On a delivery robot, a lid lies between two fixed parts of the hood. This is the right one. Datum: x toward the nose, y left, z above the floor.

- Lid: its side is at y = -144 and needs a 1.5 mm gap. It hinges on a 4 mm pin at x = -376, z = 623, which pushes up with 100 N.
- Frame: M5 threads in faces at z = 612, at (-119, -163), (-119, -186) and (-359, -186); an M4 thread in the face y = -198, at x = -215, z = 596.
- Mast: a 70 × 30 mm tube, centred at (-315, -164), rises through the part and moves slightly when pushed.
- Surroundings: side panel and, behind x = -310, tail panel up to z = 613.5, with a 1 mm seam; deck tray at z = 547, to be closed off at the front, near x = -110.

The outer surface curves from y = -214 at z = 614 to y = -160 at z = 657. Thirty a year, indoors, no mould.

A curved shell with a hinge lug, screw pads and a downward cheek has undercuts on every side. Without a mould, printing in PA12 powder makes it in one piece, and paint finishes it.

The wall is 3 mm, but less in the cheek, which narrows to 2.5 mm at its outer end, in the strip between the mast's opening and the lid and round the rear screw's head, both 2.75 mm, and along the rounded front edge outboard of the screw pads, about 2 mm. It thickens only where load enters. The hinge lug is 14 mm wide and takes the pin in a blind hole 11 mm deep. The M5 heads sit on solid pads in 9.5 mm bores, so they clamp short columns and not the shell. A tab reaches down outside the frame for the M4 screw, and a cheek closes the front down to the tray.

The mast would otherwise cut a ragged hole in a sloping surface. I give it a flat at z = 645, with a 3 mm floor and a 3 mm step wall at its front. The opening is 71.5 × 31.5 mm. Its 0.75 mm all round lets the mast flex without pushing on the hood.

The model, in FreeCAD:

```python
"""Hood shoulder right."""

import math

import FreeCAD as App
import Part
from FreeCAD import Vector

HOOD_ROWS = [(614, 214, -392), (628, 211, -388), (640, 203, -380), (650, 187, -367), (657, 160, -350), (662, 120, -330), (665, 75, -308), (666, 35, -290)]
NOSE_PLAN, TAIL_PLAN = (72, 11, 6), (48, 6, 4)  # corner reach, bulge of the end, and how far the sides draw in
WAIST = (-230, -90, 70, 170)  # where the sides run straight, blend and run straight again
SKIN = 3
SEAM = 1
DECK_Z = 581
HOOD_Z = 614
HOOD_FRONT = -106
HOOD_CHEEK = -100
LID_HALF = 144
LID_GAP = 1.5
LID_LIP = 604
HOOD_SCREW_X, HOOD_REAR_X, HOOD_REAR_SEAT, HOOD_TAB, HOOD_BLEND = -119, -359, 12, (-215, 596), 5
MAST_LAND = (-275, 645)  # front end and height of the flat that the mast stands in
LID_AXIS = (-376, 623)
TRAY_Z = 547
DECK_LINE = [(-122, LID_LIP - 2), (-122, TRAY_Z), (10, TRAY_Z), (55, DECK_Z), (330, DECK_Z)]  # upper face, from the back wall to the nose
MAST_X = -315
MAST_Y = -164
MAST_W = 70
MAST_D = 30
MAST_R = 4
CLEAR = {2: 2.4, 2.5: 2.9, 3: 3.4, 4: 4.5, 5: 5.5, 6: 6.6, 8: 9}
FRAME_Y = 194
FRAME_T = 4
FRAME_TOP = 612
BLOCK_HOLES = (8, 31)


def outline(points, z):
    """A polygon at one height, as a face."""
    corners = [Vector(x, y, z) for x, y in points]
    return Part.Face(Part.makePolygon(corners + corners[:1]))


def block(x0, x1, y0, y1, z0, z1):
    """A box between its limits."""
    return Part.makeBox(x1 - x0, y1 - y0, z1 - z0, Vector(x0, y0, z0))


def holes(places, d, depth):
    """Cylinders that run down from each place."""
    return [Part.makeCylinder(d / 2, depth, Vector(x, y, z - depth)) for x, y, z in places]


def bezier(poles):
    curve = Part.BezierCurve()
    curve.setPoles(poles)
    return curve.toShape()


def plan(z, rear, front, nose, tail, wall=0):
    """The body's outline at one height: straight sides, full corners and bulging ends."""
    def end(start, tip, half, corner, crown, taper):
        way, reach = math.copysign(1, tip), min(corner - wall, 0.6 * half)
        crown, taper = crown * half / 235, taper * half / 235
        a, b = Vector(tip - way * (reach + crown), half - taper, z), Vector(tip - way * crown, half - taper - reach, z)
        lean, run = Vector(a.x - start, -1.5 * taper, 0), Vector(way * 2 * crown, -b.y, 0)
        lean.normalize()
        run.normalize()
        first = Vector(start, half, z)
        return [[first, first + Vector((a.x - start) / 3, 0, 0), a - lean * (abs(a.x - start) / 3), a],
                [a, a + lean * (0.6 * reach), b - run * (0.6 * reach), b]], Vector(tip + way * crown, 0, z)

    def over(v):
        return Vector(v.x, -v.y, v.z)

    (tail_side, tail_corner), tail_tip = end(max(WAIST[0], tail + 110), tail, rear, *TAIL_PLAN)
    (nose_side, nose_corner), nose_tip = end(min(WAIST[3], nose - 110), nose, front, *NOSE_PLAN)
    left = [tail_corner[::-1], tail_side[::-1], [tail_side[0], Vector(WAIST[1], rear, z)],
            [Vector(WAIST[1], rear, z), Vector(-30, rear, z), Vector(10, front, z), Vector(WAIST[2], front, z)],
            [Vector(WAIST[2], front, z), nose_side[0]], nose_side, nose_corner]
    spans = [*left, [nose_corner[-1], nose_tip, over(nose_corner[-1])], *([over(v) for v in span[::-1]] for span in left[::-1]),
             [over(tail_corner[-1]), tail_tip, tail_corner[-1]]]
    return Part.Wire([bezier(span) for span in spans])


def hood(wall=0):
    """The crowned hood; it runs on past its front face, which is cut later."""
    rows = []
    for k, (z, half, tail) in enumerate(HOOD_ROWS):
        (z0, h0, _), (z1, h1, _) = HOOD_ROWS[max(k - 1, 0)], HOOD_ROWS[min(k + 1, len(HOOD_ROWS) - 1)]
        lean = math.atan2(h0 - h1, z1 - z0)
        inward = wall * math.cos(lean)
        rows.append(plan(z - wall * math.sin(lean) - (0.5 if wall and not k else 0), half - inward, half - inward, 330, tail + inward, inward))
    return Part.makeLoft(rows, True, False, False, 8)


def hood_front(back=0):
    """All that lies ahead of the hood's front face."""
    half = [(HOOD_FRONT - back, LID_HALF + LID_GAP), (HOOD_CHEEK - back, 214), (HOOD_CHEEK - back, 260), (400, 260)]
    return outline([*half, *((x, -y) for x, y in half[::-1])], 500).extrude(Vector(0, 0, 200))


def hood_slice(y0, y1, low):
    """A strip of the hood, its front edge blended."""
    piece = block(-400, 0, y0, y1, low, 700).common(hood()).cut(hood_front())
    # the crowned edge of the front face
    crest = [e for e in piece.Edges
             if e.CenterOfMass.x > HOOD_FRONT and e.BoundBox.YLength > 0.1 and e.BoundBox.ZLength > 0.1]
    return piece.makeFillet(HOOD_BLEND, crest)


def make_hood_shoulder_left():
    inner, (hx, hz), (tx, tz) = LID_HALF + LID_GAP, LID_AXIS, HOOD_TAB
    screws, rear = [(HOOD_SCREW_X, FRAME_Y - y) for y in BLOCK_HOLES], outer_screws(HOOD_REAR_X)[0]

    room = hood(SKIN).cut(hood_front(SKIN))
    for keep in (
        block(-400, hx + 10, 0, inner + 14, 600, 700),  # hinge lug
        block(-400, 0, 0, inner + SKIN, 640, 700),
        block(HOOD_SCREW_X - 9, 0, 0, FRAME_Y + 2, 600, 700),  # screw pad
        block(tx - 12, tx + 12, FRAME_Y + FRAME_T, 230, 600, 700),
        *holes([(*rear, 700)], 15, 100),
    ):
        room = room.cut(keep)

    shoulder = hood_slice(inner, 230, HOOD_Z + SEAM / 2).cut(room)
    cheek = [(DECK_LINE[0][0], inner), (HOOD_FRONT, inner), (HOOD_CHEEK - 0.4, 209), (HOOD_CHEEK - 2.9, 209), (HOOD_FRONT - 2.5, inner + SKIN), (DECK_LINE[0][0], inner + SKIN)]
    for extra in (
        block(HOOD_SCREW_X - 9, HOOD_FRONT - 1, inner, FRAME_Y, FRAME_TOP, HOOD_Z + 2),
        block(tx - 12, tx + 12, FRAME_Y + FRAME_T, FRAME_Y + FRAME_T + 4, tz - 8, HOOD_Z + 2),
        outline(cheek, TRAY_Z + 0.5).extrude(Vector(0, 0, HOOD_Z + 1.5 - TRAY_Z)),
        *holes([(*rear, FRAME_TOP + 4)], 15, 4),
    ):
        shoulder = shoulder.fuse(extra)
    shoulder = shoulder.removeSplitter()

    for hole in (
        *holes([(x, y, 700) for x, y in (*screws, rear)], CLEAR[5], 700 - FRAME_TOP),
        *holes([(*rear, 700)], 9.5, 700 - FRAME_TOP - HOOD_REAR_SEAT),
        *holes([(x, y, 700) for x, y in screws], 9.5, 700 - FRAME_TOP - 22),
        Part.makeCylinder(CLEAR[4] / 2, 4, Vector(tx, FRAME_Y + FRAME_T, tz), Vector(0, 1, 0)),
        Part.makeCylinder(4 / 2, 11, Vector(hx, inner, hz), Vector(0, 1, 0)),
    ):
        shoulder = shoulder.cut(hole)
    return shoulder


def block_screws(x):
    return [(x, side * (FRAME_Y - y)) for side in (1, -1) for y in BLOCK_HOLES]


def outer_screws(x):
    return block_screws(x)[::2]


x, z = MAST_LAND
land = block(-400, x + SKIN, -230, -LID_HALF - LID_GAP - 1, z - SKIN, 700).common(hood(1))
land = land.cut(holes([(*outer_screws(HOOD_REAR_X)[1], 700)], 12, 100)[0])

shoulder = make_hood_shoulder_left().mirror(Vector(0, 0, 0), Vector(0, 1, 0))
shoulder = shoulder.fuse(land)
shoulder = shoulder.cut(block(-400, x, -230, 0, z, 700))

width, depth = MAST_W + 1.5, MAST_D + 1.5
mast = Part.makeBox(width, depth, 100, Vector(MAST_X - width / 2, MAST_Y - depth / 2, 600))
mast = mast.makeFillet(MAST_R + 0.5, [e for e in mast.Edges if e.BoundBox.ZLength > 50])
shoulder = shoulder.cut(mast)

result = shoulder.removeSplitter()
Part.show(result)
```
